- Shell round the right thigh of a wearable trial suit.
- Datum: the leg's upright axis at knee height; "out" is the wearer's right.
- Thigh: 150 across at 120 up; he steps in sideways.
- Knee bar inside: 24 wide, 15 thick, outer face 85 out, centred 10 back; M5 threads 62 and 132 up. It brings 100 N m.
- Hanger, 21 out: a 25 mm strap lying 90 back runs down to a reel, 34 × 38, that pulls 30 N. The reel's foot is 106 back, with M4 screws 219 and 269 up.
- A stop block, 36 wide, bolts to a face 100 back with two M4 screws 20 apart, at 291, 301, 311 or 321 up.
- The hanger's fork, 41 wide, comes down to 338.
- Strap hoop: M4 screws 286 up, at 4 in and 89 back, and at 93 out and 19 back.
- A 38 mm strap closes the shell in front. Its buckle, 34 × 44, has one M4 screw, and its far end has two, 19 apart.
- A separate rim is bonded along the outer top edge, from 190 up in front to 350 up behind.
- Five a year.

The shell is a tapering oval with room for a hanger in its rear wall, which powder printing in PA12 makes in one piece. The wall is 7 mm.

The inner front is cut open for the leg to go in sideways, and a flat buckle seat and strap seat lie on either side of the gap. At 120 up that gap is only about 40 mm wide for a thigh of 150, and the 7 mm wall can't be relied on to spring open by the other 110. So a 2 mm slit at 42 in parts the inner wall from the shell behind, up to a bridge about 10 mm high at the top edge, which holds the two in line until the hinge is on. The hinge is a strip of 38 mm webbing across the outside, with two M4 screws in inserts on either side of the slit, as many as hold the strap's far end. Then the bridge is sawn through, down into the slit; until that is done he can't get in. Unbuckled, the inner wall swings away and leaves about 160 mm open. It reaches about 160 mm inward as it turns, so the other leg's shell is first moved out of its way. The strip, 48 mm long with four M4 holes, 24 apart along it and 19 across, is asked of the straps' designer.

At the knee, 100 N m over screws 70 mm apart are 1.43 kN each. The seats there are 10 mm thick, which gives 1,430 / (5 × 10) = 29 MPa on the plastic. Counterbores take the screw heads, but the lower one is only about 1 mm deep and leaves a 2.75 mm button head nearly 2 mm proud.

Behind, a rib 48 mm wide stands out to 106 mm and makes room for the hanger. Inside it are a 27 mm lane for the strap, a pocket for the reel, and a 37 mm pocket for the stop block with 6 mm of wall behind. Four pairs of holes set the height. The notch above is 52 mm wide and ends at 334, so the fork clears it by 4 mm at its lowest.

CAD program (FreeCAD, mm):

```python
"""Thigh right. It is drawn as the left one, with out toward +x and back toward +y, then turned 45 degrees about its upright axis
to suit the printer's room, and mirrored: in the result, out points midway between -x and +y. The origin is the leg's axis at knee height."""

import math
import FreeCAD as App
import Part
from FreeCAD import Vector

FAR = 400  # reach of a trimming cut


def pos(x, y, z):
    return App.Placement(Vector(x, y, z), App.Rotation())


def rot(x, y, z):
    turn = App.Rotation(Vector(1, 0, 0), x) * App.Rotation(Vector(0, 1, 0), y) * App.Rotation(Vector(0, 0, 1), z)
    return App.Placement(Vector(0, 0, 0), turn)


def frame(origin, z=(0, 0, 1), x=(1, 0, 0)):
    z, x = Vector(*z), Vector(*x)
    return App.Placement(Vector(*origin), App.Rotation(x, z.cross(x), z, "ZXY"))


def around(angle, radius, z):
    """A place on a limb, facing out: 0 degrees is its front, 90 its outer side."""
    return rot(0, 0, angle) * pos(0, -radius, z) * rot(90, 0, 0)


def path_end(path, thick):
    """Where a band's underside ends. A leg is a length, or (inside radius, angle); a positive angle turns up."""
    place = App.Placement()
    for leg in path:
        if isinstance(leg, tuple):
            centre = leg[0] + thick if leg[1] > 0 else -leg[0]
            place = place * pos(0, 0, centre) * rot(0, -leg[1], 0) * pos(0, 0, -centre)
        else:
            place = place * pos(leg, 0, 0)
    return place


def eyelets(strap):
    """The holes of a band (path, width, thickness, holes); a negative distance counts back from its end. A wide band has them in pairs."""
    path, width, thick, holes = strap
    return [(path_end(path, thick) if at < 0 else App.Placement()) * pos(at, y, 0) for at in holes for y in hole_rows(width)]


def strap_start(strap):
    """Where a strap begins, seen from its buckle: its first two legs are the tail that is pulled."""
    return pos(-BUCKLE_L / 2, 0, BUCKLE_BASE) * path_end(strap[0][:2], strap[2]).inverse()


def hole_rows(width):
    return (-width / 4, width / 4) if width == WIDE_WEB else (0,)


CLEAR = {4: 4.5, 5: 5.5, 6: 6.6, 8: 9}
INSERT_L = {4: 6, 5: 8, 6: 10}
WEB_W = 25
WIDE_WEB = 38
WEB_T = 2
BUCKLE_L = 34
BUCKLE_SIDES = 6
BUCKLE_BASE = 3
BUCKLE_SCREW = pos(-10, 0, 0)
EYE_R = 20
PLATE_TURN = 45
CREASE_D = 1.8
FORK_L = 68
TONGUE_SCREWS = (36, 48)
LEG_IN, LEG_DROP, LANE_Y, LANE_RIB = 21, 436, 90, (48, 106, 6)  # the hanger lies in the rear wall: a lane inside it, and a rib outside, wide, back and bevelled
HIP_STRAP_TOP = LEG_DROP - FORK_L - EYE_R - 3
REEL_Z = 244
REEL = frame((LEG_IN, LANE_RIB[1], REEL_Z), (0, 1, 0), (0, 0, -1))
REEL_D = 34
REEL_W = 38
REEL_FOOT = (62, 20, 3)
REEL_SCREWS = ((-25, 0), (25, 0))
DOG_L, DOG_W, REST, REST_SCREWS, REST_PLACES = 31, 14, (14, 36, 8), ((0, -10), (0, 10)), (-20, -10, 0, 10)
TONGUE_POCKET, FORK_NOTCH = (REST[1] + 1, 100, 283), (52, HIP_STRAP_TOP - 1 - max(REST_PLACES))  # wide, back, down to; wide, down to
REST_SEAT = frame((LEG_IN, TONGUE_POCKET[1], LEG_DROP - FORK_L - TONGUE_SCREWS[0] - DOG_L + (DOG_W - REST[0]) / 2), (0, -1, 0), (0, 0, -1))
REST_GRIP = LANE_RIB[1] - TONGUE_POCKET[1]
STRUT, STRUT_START = ((20, (84, 72), 20), 22, 4, (10, -10)), frame((-14, LANE_Y - 1, 286), (0, -1, 0))  # a hoop on the wall, which keeps the strap in its lane
THIGH_WALL = 7
RIM_SHIFT = (10, -18)
RIM_FROM = -32
THIGH_ROWS = ((15, -86, 93, -86, 82), (120, -97, 103, -92, 92), (240, -106, 109, -95, 100), (385, -103, 102, -90, 101))
THIGH_PLAN, THIGH_BEAD = ((-55, 26, 105, 170, 245), 0.965), (0.54, 0.95)
THIGH_TOP = ((130, 368), (25, 368), (-44, 310), (-76, 208), (-120, 208))
THIGH_BOTTOM = ((-120, 22), (18, 30), (82, 162), (130, 162))
THIGH_FRONT_CUT = ((12, 225), (-24, 102), (-24, 0), (-58, 0), (-58, 128), (-70, 160), (-98, 208), (-130, 215), (-130, 420), (12, 420))  # the shell is open down its inner front
THIGH_REAR_CUT = ((-130, 215), (-42, 240), (-20, 356), (0, 376), (0, 420), (-130, 420))
THIGH_BUCKLE = around(-62, 96, 128) * rot(0, 2, -14)
THIGH_STRAP = ((20, (76, -48), BUCKLE_L + 2, (60, -58), 60), WIDE_WEB, WEB_T, (-12,))
# A slit behind frees the inner wall, which swings away on a strip of webbing to let the leg in. The bridge above the slit is sawn
# through once the webbing is on
THIGH_SPLIT, THIGH_BRIDGE = (-43, -41), 232
THIGH_HINGE, THIGH_HINGE_START = ((48,), WIDE_WEB, WEB_T, (12, -12)), around(206, 95, 184) * pos(-24, 0, 0)
KNEE_Y = 10
KNEE_X = 70
THIGH_BAR_T = 15
THIGH_BAR_SCREWS = (62, 132)
THIGH_BAR_SEAT = 95
KNEE_BAR_W = 24
PLANE_YZ = frame((0, 0, 0), (1, 0, 0), (0, 1, 0))
PLANE_XZ = frame((0, 0, 0), (0, -1, 0), (1, 0, 0))


def outline(points, radius=0):
    points = [Vector(x, y, 0) for x, y in points]
    if not radius:
        return Part.Face(Part.makePolygon(points + points[:1]))
    arcs = []
    for i, corner in enumerate(points):
        back = (points[i - 1] - corner).normalize()
        ahead = (points[(i + 1) % len(points)] - corner).normalize()
        half = back.getAngle(ahead) / 2
        middle = (back + ahead).normalize()
        reach = radius / math.tan(half)
        arcs.append((corner + back * reach, corner + middle * (radius / math.sin(half) - radius), corner + ahead * reach))
    edges = []
    for arc, following in zip(arcs, arcs[1:] + arcs[:1]):
        edges.append(Part.Arc(*arc).toShape())
        edges.append(Part.LineSegment(arc[2], following[0]).toShape())
    return Part.Face(Part.Wire(edges))


def prism(plane, face, start, end):
    """A face drawn in XY, set on a plane and extruded between two heights over it."""
    solid = face.translated(Vector(0, 0, start)).extrude(Vector(0, 0, end - start))
    return solid.transformed(plane.toMatrix())


def boss(place, length, width, depth):
    """A flat seat with round corners, standing back from its place."""
    block = Part.makeBox(length, width, depth, Vector(-length / 2, -width / 2, -depth))
    corners = [e for e in block.Edges if abs(e.CenterOfMass.z + depth / 2) < 0.01]
    return block.makeFillet(min(length, width) / 4, corners).transformed(place.toMatrix())


def bore(places, diameter, depth, above=0):
    """Cutters for holes."""
    return [Part.makeCylinder(diameter / 2, depth + above, Vector(0, 0, -depth)).transformed(place.toMatrix()) for place in places]


def insert_holes(places, size=4):
    return bore(places, size + 1, INSERT_L[size] + 1.5)


def spread(place, points):
    return [place * pos(x, y, 0) for x, y in points]


def sleeve(rings, wall=0):
    """A loft through rings (z, points); every second point is a crease, with an arc to the next. With a wall: the room inside."""
    wires = []
    for k, (z, points) in enumerate(rings):
        (z0, below), (z1, above) = rings[max(k - 1, 0)], rings[min(k + 1, len(rings) - 1)]
        past = wall / 10 * ((k == len(rings) - 1) - (k == 0))
        inner = []
        for i, point in enumerate(points):
            along = (points[(i + 1) % len(points)] - points[i - 1]).normalize()
            inward = Vector(-along.y, along.x, 0)
            slope = (above[i] - below[i]).dot(inward) / (z1 - z0)
            inner.append(point + inward * (wall * math.hypot(1, slope)) + Vector(0, 0, z + past))
        wires.append(Part.Wire([Part.Arc(inner[i], inner[i + 1], inner[(i + 2) % len(inner)]).toShape() for i in range(0, len(inner), 2)]))
    return Part.makeLoft(wires, True, False, False, 8)


def ovals(rows, creases, fullness):
    """Rings of a limb."""
    turns = []
    for first, second in zip(creases, (*creases[1:], creases[0] + 360)):
        turns += [(math.radians(first), 1), (math.radians((first + second) / 2), fullness)]
    return [(z, [Vector((x0 + x1 + size * math.sin(t) * (x1 - x0)) / 2, (y0 + y1 - size * math.cos(t) * (y1 - y0)) / 2, 0) for t, size in turns])
            for z, x0, x1, y0, y1 in rows]


def buckled(shell, wall, buckle, strap):
    """Seats for a buckle and for the far end of its strap, outside the shell."""
    start = buckle * strap_start(strap)
    end = start * path_end(strap[0], strap[2]) * pos(strap[3][0], 0, 0)
    width = strap[1] + BUCKLE_SIDES
    shell = shell.fuse([boss(buckle, BUCKLE_L, width, 7), boss(end, 20, strap[1], 7)])
    shell = shell.cut([boss(buckle * pos(0, 0, 12), BUCKLE_L + 8, width + 6, 12), boss(end * pos(0, 0, 12), 34, width + 6, 12)])
    return shell.cut(bore([buckle * BUCKLE_SCREW, *(start * hole for hole in eyelets(strap))], 5, 2 * wall))


def slab(x, y, z):
    """A block between two values on each axis."""
    return Part.makeBox(x[1] - x[0], y[1] - y[0], z[1] - z[0], Vector(x[0], y[0], z[0]))


def crease_bead(skin, near, span):
    """A fine bead along a part of the crease that passes a point; the span counts from the top."""
    point = Part.Vertex(near)
    edge = min(skin.Edges, key=lambda e: e.distToShape(point)[0])
    curve = edge.Curve
    if curve.value(curve.FirstParameter).z > curve.value(curve.LastParameter).z:
        curve.reverse()
    low, high = [curve.parameterAtDistance(edge.Length * (1 - part), curve.FirstParameter) for part in reversed(span)]
    return wire(curve.toShape(low, high), CREASE_D)  # drawn upward, which keeps the bead's seam inside the wall


def wire(line, diameter):
    """Round wire or cord along a smooth line."""
    start = line.FirstParameter
    circle = Part.makeCircle(diameter / 2, line.valueAt(start), line.tangentAt(start))
    return Part.Wire([line]).makePipeShell([Part.Wire([circle])], True, False)


def knee_place(x, z, inward=False):
    return frame((x, KNEE_Y, z), (-1 if inward else 1, 0, 0), (0, 0, -1))


def bar_seat(shell, core, face, heights, head):
    """A seat for a knee bar inside the shell, and its screws' holes."""
    shell = shell.fuse(boss(knee_place(face, sum(heights) / 2, True), abs(heights[1] - heights[0]) + 24, KNEE_BAR_W - 2, 40).common(core))
    places = [knee_place(head, z) for z in heights]
    return shell.cut(bore(places, CLEAR[5], head - face)).cut(bore(places, 11, 0, 15))


THIGH_RINGS = ovals(THIGH_ROWS, *THIGH_PLAN)
STRUT_SEATS = [STRUT_START * hole for hole in eyelets(STRUT)]


def lane(width, y, z):
    return slab((LEG_IN - width / 2, LEG_IN + width / 2), y, z)


def thigh_wall(skin, wall):
    shell = skin.cut(sleeve(THIGH_RINGS, wall))
    shell = shell.common(prism(PLANE_YZ, outline(THIGH_TOP + THIGH_BOTTOM, 10), -FAR, FAR))
    shell = shell.cut(prism(PLANE_XZ, outline(THIGH_FRONT_CUT, 8), 0, FAR))
    return shell.cut(prism(PLANE_XZ, outline(THIGH_REAR_CUT, 8), -FAR, 0))


def rim_zone():
    edge = [(y + RIM_SHIFT[0], z + RIM_SHIFT[1]) for y, z in THIGH_TOP]
    return prism(PLANE_YZ, outline((*edge, (edge[-1][0], FAR), (edge[0][0], FAR))), RIM_FROM, RIM_FROM + FAR)


def make_thigh_left():
    skin, core = sleeve(THIGH_RINGS), sleeve(THIGH_RINGS, THIGH_WALL / 2)
    low, high = REEL_Z - REEL_FOOT[0] / 2 - 2 * LANE_RIB[2], FORK_NOTCH[1] + 5
    rib = boss(frame((LEG_IN, LANE_RIB[1], (low + high) / 2), (0, 1, 0)), LANE_RIB[0], high - low, 24)
    rib = rib.makeChamfer(LANE_RIB[2], [e for e in rib.Edges if e.CenterOfMass.y > LANE_RIB[1] - 0.01])

    shell = thigh_wall(skin, THIGH_WALL)
    shell = shell.fuse([boss(seat, 16, 18, 16).common(core) for seat in STRUT_SEATS])
    shell = shell.fuse(rib.cut(core))
    shell = shell.cut(rim_zone())
    shell = shell.cut(lane(WEB_W + 2, (50, LANE_Y + WEB_T + 0.3), (REEL_Z, FAR)))
    length, width, depth = REEL_D + 1, REEL_W + 1, 2 * REEL_D
    shell = shell.cut(Part.makeBox(length, width, depth, Vector(-length / 2, -width / 2, -depth / 2)).transformed(REEL.toMatrix()))
    shell = shell.cut([lane(TONGUE_POCKET[0], (50, TONGUE_POCKET[1]), (TONGUE_POCKET[2], FAR)), lane(FORK_NOTCH[0], (50, FAR), (FORK_NOTCH[1], FAR))])
    shell = shell.cut(insert_holes([*STRUT_SEATS, *spread(REEL, REEL_SCREWS)]))
    shell = shell.cut(bore([hole for at in REST_PLACES for hole in spread(REST_SEAT * pos(at, 0, 0), REST_SCREWS)], CLEAR[4], REST_GRIP))
    shell = shell.cut(boss(knee_place(KNEE_X + THIGH_BAR_T, 0), 2 * THIGH_BAR_SCREWS[0], KNEE_BAR_W + 2, THIGH_BAR_T))  # room for the bar's edge
    shell = bar_seat(shell, core, KNEE_X + THIGH_BAR_T, THIGH_BAR_SCREWS, THIGH_BAR_SEAT)
    shell = buckled(shell, THIGH_WALL, THIGH_BUCKLE, THIGH_STRAP)
    shell = shell.cut(slab(THIGH_SPLIT, (0, FAR), (0, THIGH_BRIDGE)))
    shell = shell.cut(bore([THIGH_HINGE_START * hole for hole in eyelets(THIGH_HINGE)], 5, 2 * THIGH_WALL, 2))  # for the hinge's inserts
    shell = shell.removeSplitter()
    return shell.fuse(crease_bead(skin, around(THIGH_PLAN[0][1], 95, 120).Base, THIGH_BEAD))


other = make_thigh_left().mirror(Vector(0, 0, 0), Vector(1, 0, 0))
result = other.rotated(Vector(0, 0, 0), Vector(0, 0, 1), -PLATE_TURN)
Part.show(result)
```
